A 6 kg drone battery, 145 mm wide and 92 mm high, slides forward on a flat tray until it meets a stop, and a 25 mm strap round battery and stop then draws the two together. The stop stands on the tray, whose two M4 holes lie 14 mm ahead of the battery's front face and 46 mm to either side of the middle; nut heads rise from the tray 37 mm ahead of that face, the battery's underside is 4 mm above the tray, and the strap's middle is 32 mm above it. Allow for 2 g forward, wet hands and daily battery changes, with 150 stops a year.

At 2 g the battery pushes forward with 118 N, at worst near its mid-height, 50 mm above the tray. An angle folded once from 2.66 mm 5052 sheet is enough. Its upright is 110 mm wide, so 5.9 N m at the bend gives 45 MPa, about a quarter of the yield.

The upright is 52 mm high. It reaches above the battery's mid-height and backs the strap over its whole width, from 19.5 to 44.5 mm. The foot points forward, because the battery fills the space behind. It reaches 35 mm ahead of the battery's face, just short of the nut heads, which puts its toe 21 mm in front of the screws. When the battery pushes, each screw holds down 5.9 / 0.021 / 2 = 140 N.

The free corners are rounded to 5 mm to spare hands. The strap runs below them and bends over the upright's side edges, which are drawn sharp: break all the sheet's edges by 0.5 mm before the stop is fitted.

The part in FreeCAD (millimetres):

```python
"""Battery stop. The end strap draws the battery against it.

x points aft, with the battery's front face at x = -85; z = 0 is the tray's upper face.
"""

import math

import FreeCAD as App
import Part
from FreeCAD import Vector

CLEAR = {3: 3.4, 4: 4.5, 5: 5.1}  # clearance holes by screw size; the stop uses M4
SIDES = (1, -1)
BATTERY = (230, 145, 92)
BATTERY_X = 30
BATTERY_FRONT = BATTERY_X - BATTERY[0] / 2
STOP_W, STOP_H, STOP_FOOT, STOP_CORNER, STOP_SCREW = 110, 52, 35, 5, (14, 46)
TRAY_T = 2.66
TRAY_R = 2.8

STOP_SCREWS = [(BATTERY_FRONT - STOP_SCREW[0], s * STOP_SCREW[1]) for s in SIDES]

# The section of the bent sheet; both bend arcs share one centre
y = -STOP_W / 2
toe = BATTERY_FRONT - STOP_FOOT
wall = BATTERY_FRONT - TRAY_T
outer = TRAY_R + TRAY_T
bend_x, bend_z = BATTERY_FRONT - outer, outer
c45 = math.cos(math.radians(45))

p1 = Vector(toe, y, 0)
p2 = Vector(bend_x, y, 0)
p3 = Vector(BATTERY_FRONT, y, bend_z)
p4 = Vector(BATTERY_FRONT, y, STOP_H)
p5 = Vector(wall, y, STOP_H)
p6 = Vector(wall, y, bend_z)
p7 = Vector(bend_x, y, TRAY_T)
p8 = Vector(toe, y, TRAY_T)
outer_mid = Vector(bend_x + outer * c45, y, bend_z - outer * c45)
inner_mid = Vector(bend_x + TRAY_R * c45, y, bend_z - TRAY_R * c45)

section = Part.Wire([
    Part.LineSegment(p1, p2).toShape(),
    Part.Arc(p2, outer_mid, p3).toShape(),
    Part.LineSegment(p3, p4).toShape(),
    Part.LineSegment(p4, p5).toShape(),
    Part.LineSegment(p5, p6).toShape(),
    Part.Arc(p6, inner_mid, p7).toShape(),
    Part.LineSegment(p7, p8).toShape(),
    Part.LineSegment(p8, p1).toShape(),
])
part = Part.Face(section).extrude(Vector(0, STOP_W, 0))

# Only the four free corners have edges as long as the sheet is thick
corners = [e for e in part.Edges if abs(e.Length - TRAY_T) < 1e-4]
part = part.makeFillet(STOP_CORNER, corners)

for sx, sy in STOP_SCREWS:
    part = part.cut(Part.makeCylinder(CLEAR[4] / 2, TRAY_T + 2, Vector(sx, sy, -1)))

result = part
Part.show(result)
```
